On a firefighting drone a hot silencer ends close to a polyethylene canister full of powder. Something must keep the heat off the canister.

Positions: x sideways and y forward from the aircraft's centre, depth below the flat plate overhead.

- Silencer: 350 °C, 60 mm across, axis at x = 99 and 75 mm deep. Its rear end is at y = 150.
- Canister: 106 mm radius, axis at x = 115, y = 0. It drops straight down and may swing a little.
- Two M5 screws in the plate, at x = 92 and 146, y = 126, may hold the part.
- Landings reach 17 g; engine vibration is constant.
- One per aircraft, 50 a year.

Most of the heat crosses the gap as radiation, so a thin bright sheet between the two is enough. I use 1.5 mm 5052, laser-cut, bent once and left bright, because a dark finish would take the heat up.

The sheet hangs at y = 138. That leaves 12 mm to the silencer and about 30 mm to the canister, so air passes on both sides and the canister has room to swing.

It runs from x = 62 to 138 and reaches 115 mm down. The silencer's end spans x = 69 to 129 and 45 to 105 mm of depth, so the sheet overlaps it by at least 7 mm at the sides and 10 mm below.

The foot is bent toward the canister and lies under the plate. It runs on to x = 154 to reach the second screw; two 5.5 mm holes take the M5s.

The part in CadQuery (millimetres):

```python
"""Heat shield."""

import cadquery as cq

CLEAR = {2.5: 2.9, 3: 3.4, 4: 4.5, 5: 5.5, 6: 6.6}
FRAME_INNER = -120
FRAME_HALF = 158
RING_SCREWS = [(s * x, -126) for x in (24, 92, 146) for s in (-1, 1)]
SHIELD_X, SHIELD_Y, SHIELD_H, SHIELD_T = (62, 138), -138, 115, 1.5

SHIELD_SCREWS, SHIELD_FOOT = [(x, y) for x, y in RING_SCREWS if x > SHIELD_X[0]], FRAME_INNER + 2


def make_heat_shield():  # bright sheet between the silencer and the canister; z is up from the underside of the plate overhead, and y runs aft, so places forward of the centre are negative
    t, y = SHIELD_T, SHIELD_Y
    sheet = (
        cq.Workplane("YZ", origin=(SHIELD_X[0], 0, 0))
        .moveTo(y, -SHIELD_H)
        .lineTo(y, -2 * t)
        .tangentArcPoint((y + 2 * t, 0), relative=False)
        .lineTo(SHIELD_FOOT, 0)
        .lineTo(SHIELD_FOOT, -t)
        .lineTo(y + 2 * t, -t)
        .tangentArcPoint((y + t, -2 * t), relative=False)
        .lineTo(y + t, -SHIELD_H)
        .close()
        .extrude(SHIELD_X[1] - SHIELD_X[0])
    )
    flange = (
        cq.Workplane("XY", origin=(SHIELD_X[0], y + 4, -t))
        .box(FRAME_HALF - 4 - SHIELD_X[0], SHIELD_FOOT - (y + 4), t, centered=False)
        .edges("|Z and >X")
        .fillet(3)
    )
    return (
        sheet.union(flange)
        .faces(">Z")
        .workplane(origin=(0, 0, 0))
        .pushPoints(SHIELD_SCREWS)
        .hole(CLEAR[5])
    )


result = make_heat_shield()
```
